In a robot's elbow drive a toothed pulley sits on a 19 mm shaft that turns at 1,500 rpm, and one part must hold it there and also close the belt room round the turning hub. From the pulley's outer face, the shaft ends 0.5 mm inside with an M6 thread 16 mm deep; the pulley has openings beyond 49 mm diameter; a dry-running PTFE lip for a 95 mm diameter touches between 17 and 19 mm out; and the cover leaves 30 mm of depth. The room is dry but the shop outside is dusty, and 100 are made a year.

The lip needs a hard, smooth track, and the part spins, so I turn it from 6061-T6 and anodise it dark grey and hard. Steel would add weight to the fast side of the drive for no gain.

A 44 mm neck, 12 mm long, bears on the pulley inside its openings. Because the shaft ends 0.5 mm short, the screw clamps the pulley and not the shaft's end. Beyond the neck a 95 mm disc runs from 12 to 21 mm, so the lip lies well inside its width.

The M6 screw's head sits in a 20 mm recess, 7 mm deep, and the whole cap is 25 mm high. Three 5 mm blind holes on a 78 mm circle take a pin spanner, which holds the cap while the screw is tightened.

The part in build123d (millimetres):

```python
"""Elbow hub cap."""

import math
from build123d import *

def polar(radius, angle, centre=(0, 0)):
    return centre[0] + radius * math.cos(math.radians(angle)), centre[1] + radius * math.sin(math.radians(angle))


def bolt_circle(d, count, start=0, centre=(0, 0)):
    return [polar(d / 2, start + k * 360 / count, centre) for k in range(count)]


LEAD_IN = 0.5
SIDE = Rot(90, 0, 0)
FLIP = Rot(180, 0, 0)
FROM_TOP = (Align.CENTER, Align.CENTER, Align.MAX)


def top(z):
    return Plane.XY.offset(z), 1


def mouths(side, points):
    plane, out = side
    return [plane.location * Pos(*p) * (FLIP if out < 0 else Pos()) for p in points]


features = []  # the feature tree of the pieces built so far


def note(kind, **sizes):
    features.append(dict(kind=kind, **sizes))


def turned(profile, edge=LEAD_IN, at=Pos(), mode=Mode.ADD):
    """Revolves (diameter, z) corners, listed anticlockwise; square outside corners get a lead-in chamfer."""
    points, outline = [Vector(d / 2, z) for d, z in profile], []
    for before, here, after in zip(points[-1:] + points, points, points[1:] + points[:1]):
        a, b = before - here, after - here
        size = min(edge, a.length / 2.5, b.length / 2.5)
        square = here.X and size and min(a.length, b.length) > 0.9 and abs(a.dot(b)) < 1e-9 and b.cross(a).Z > 0
        outline += [here + a.normalized() * size, here + b.normalized() * size] if square else [here]
    with BuildSketch(Plane(at * SIDE)) as section:
        Polygon(*outline, align=None)
    revolve(section.sketch, Axis.Z.located(at), mode=mode)
    note("turned", outline=[(p.X, p.Y) for p in outline])


def sink(places, d, depth):
    with Locations(*places):
        Cylinder(d / 2, depth, align=FROM_TOP, mode=Mode.SUBTRACT)


def drilled(side, points, d, depth, through=True, reamed=False, **how):
    sink(mouths(side, points), d, depth)
    note("hole", places=mouths(side, points), d=d, depth=depth, through=through, reamed=reamed, **how)


with BuildPart() as part:
    turned([(6.6, 0), (44, 0), (44, 12), (95, 12), (95, 21), (62, 21), (62, 23), (40, 23), (40, 25), (20, 25), (20, 18), (6.6, 18)])
    drilled(top(21), bolt_circle(78, 3), 5, 5, through=False)  # a pin spanner holds it while its screw is tightened

result = part.part
```
